- Carries an encoder board on the tail of a small motor and surrounds the spinning vane.
- Datum: motor axis and rear end of the can; distances run rearward. Left and right are as seen from the motor's front, with the board on top.
- Can: 22 mm across, bare over its last 11.5 mm. It has no threads at this end.
- Two solder tags, 3 mm long, stand 7 mm to the right of the axis. Their wires rise to the board on that side.
- Vane: 9.8 mm radius, mid-plane at 6.5; shaft and vane end at 10. It turns at 9,600 rpm.
- Board: lies flat, underside 12.5 above the axis. Screw holes are 13.5 to the left at 1.3, and 11 to the right at 6.5.
- Two light gates hang 5 mm below the board, 7.4 wide together and 5.6 long, centred at 6.5.
- A plate lies 13.5 below the axis.
- Load: board, plug and cable pull only. Indoors.
- 2,000 a year.

With no threads on the can, the cup has to grip it. I mould it in ABS, with a split collar that holds 8 mm of the can and one screw across two lugs.

The mould needs draft, which widens the seat by about 0.17 mm over that length. Closing the 1.5 mm slit takes this up. The split runs the full length: behind the stop it opens to 5 mm and lets the motor's wires out.

A ring with a 19 mm bore stops the can. Behind it the bore is 22.4 mm, which leaves the vane 1.4 mm all round. The outside is 25.6 mm, 0.7 mm clear of the plate below.

The top is cut flat at 12.5 mm for the board, with an 8.4 mm window for the gates. Two posts take the board's screws in 1.3 mm pilots, and the longer post is cored out by a second hole.

The part in CadQuery (millimetres):

```python
"""Encoder cup. Split from end to end, so that the clamp screw draws the seat shut over its draft.

The origin is on the motor's axis, 2 mm ahead of the can's rear end; z runs forward, x to the right and y up to the board.
MOTOR_END and CUP_Z are counted from the motor's front face.
"""

from math import radians, sqrt, tan
import cadquery as cq

DRAFT = 0.6  # of all mouldings, degrees
SLOPE = tan(radians(DRAFT))
MOTOR_D, MOTOR_END = 22, -51
CUP_Z, COLLAR_L, CUP_L, CUP_D, CUP_BORE = -49, 6, 15.5, 25.6, 22.4
CUP_TOP, STOP_BORE, STOP_L = 12.5, 19, 1.2
LUG_X, LUG_TOP, LUG_H, SLIT, CLAMP_X = 17, 5.5, 13, 1.5, 14.3
CLAMP_CLEAR, CLAMP_PILOT = 2.4, 1.7
SHUT_OFF = 4  # degrees that the slit's edges lean behind the collar, where the mould's halves shut on each other
LEAD_GAP, GATE_GAP, POST_W, POST_PILOT, POST_DEPTH = 5, 8.4, 3.8, 1.3, 5.4
VANE_Z = -8.5
ENCODER_HOLES = [(-13.5, -5.2), (11, 0)]
POST_CORE = (ENCODER_HOLES[1][0], -3)
GATE = (2.8, 5.6, 5)
EDGE_BREAK = 0.4


def cup_posts():
    """Middle, across and along, of the two board screws in the cup."""
    return [(x, VANE_Z - y) for x, y in ENCODER_HOLES]


def cup_pins():
    """The holes that open upward: two pilots for the board, one that cores out the long post, and the clamp's clearance hole and pilot."""
    clamp = cq.Vector(CLAMP_X, 0, COLLAR_L / 2)
    clear = cq.Solid.makeCone(CLAMP_CLEAR / 2, CLAMP_CLEAR / 2 + CUP_TOP * SLOPE, CUP_TOP, clamp, cq.Vector(0, 1, 0))
    pilot = cq.Solid.makeCone(
        CLAMP_PILOT / 2, CLAMP_PILOT / 2 - (LUG_H - LUG_TOP) * SLOPE, LUG_H - LUG_TOP + 0.5, clamp, cq.Vector(0, -1, 0)
    )
    return (
        cq.Workplane("XZ", origin=(0, CUP_TOP, 0))
        .pushPoints([*cup_posts(), POST_CORE])
        .circle(POST_PILOT / 2)
        .extrude(POST_DEPTH)
        .union(cq.Workplane(obj=clear))
        .union(cq.Workplane(obj=pilot))
    )


seat = MOTOR_END - CUP_Z
cup = (
    cq.Workplane("XZ")
    .polyline([
        (0, -CUP_L),
        (CUP_D / 2 - CUP_L * SLOPE, -CUP_L),
        (CUP_D / 2, 0),
        (CUP_D / 2 - COLLAR_L * SLOPE, COLLAR_L),
        (0, COLLAR_L),
    ])
    .close()
    .revolve(360, (0, 0, 0), (0, 1, 0))
)
lug = (
    cq.Sketch()
    .push([(LUG_X / 2, LUG_TOP - LUG_H / 2)])
    .rect(LUG_X, LUG_H)
    .reset()
    .vertices()
    .fillet(0.8)
)
cup = cup.union(cq.Workplane("XY").placeSketch(lug).extrude(COLLAR_L, taper=DRAFT))

for x, z in cup_posts():
    out, foot = x + (POST_W / 2 if x > 0 else -POST_W / 2), sqrt((CUP_BORE / 2) ** 2 - (min(abs(x), CUP_BORE / 2) - POST_W / 2) ** 2) - 5
    inner, low = 2 * x - out, CUP_TOP - POST_DEPTH - 1.5
    post = [(out, CUP_TOP + 1), (out, low), (out * 0.8, foot), (inner, foot), (inner, CUP_TOP + 1)]
    bracket = [(out, low), (out * 0.8, foot), (out * 0.72, foot), (out * 0.72, low)]
    for outline in (post, bracket):
        cup = cup.union(cq.Workplane("XY").polyline(outline).close().extrude(z - POST_W / 2 - 0.3, taper=DRAFT))

# flat top
cup = cup.cut(cq.Workplane("XZ", origin=(0, CUP_TOP, 0)).rect(3 * CUP_D, 3 * CUP_D).extrude(-CUP_D))

# seat for the can, stop, and the vane's room
bore = (
    cq.Workplane("XZ")
    .polyline([
        (0, seat - STOP_L - CUP_L),
        (CUP_BORE / 2 + CUP_L * SLOPE, seat - STOP_L - CUP_L),
        (CUP_BORE / 2, seat - STOP_L),
        (STOP_BORE / 2, seat - STOP_L),
        (STOP_BORE / 2, seat),
        (MOTOR_D / 2, seat),
        (MOTOR_D / 2 + (COLLAR_L - seat) * SLOPE, COLLAR_L),
        (0, COLLAR_L),
    ])
    .close()
    .revolve(360, (0, 0, 0), (0, 1, 0))
)
edge_break = cq.Solid.makeCone(
    MOTOR_D / 2, MOTOR_D / 2 + EDGE_BREAK, EDGE_BREAK, cq.Vector(0, 0, COLLAR_L - EDGE_BREAK), cq.Vector(0, 0, 1)
)
cup = cup.cut(bore).cut(cq.Workplane(obj=edge_break))

# through the collar, and on past the stop
slit = cq.Workplane("XY", origin=(LUG_X, 0, 0))
cup = cup.cut(slit.rect(2 * LUG_X, SLIT).extrude(COLLAR_L, taper=-DRAFT))
cup = cup.cut(slit.rect(2 * LUG_X, SLIT).extrude(seat - STOP_L, taper=SHUT_OFF))

# way for the motor's tails
cup = cup.cut(
    cq.Workplane("XY", origin=(CUP_BORE / 2, 0, seat - STOP_L))
    .rect(2 * POST_W, LEAD_GAP)
    .extrude(-CUP_L, taper=-DRAFT)
)

# window for the light gates
cup = cup.cut(
    cq.Workplane("XY", origin=(0, CUP_TOP, VANE_Z + GATE[1] / 2 + 0.5))
    .rect(GATE_GAP, 2 * POST_W)
    .extrude(-CUP_L, taper=-DRAFT)
)

result = cup.cut(cup_pins())
```
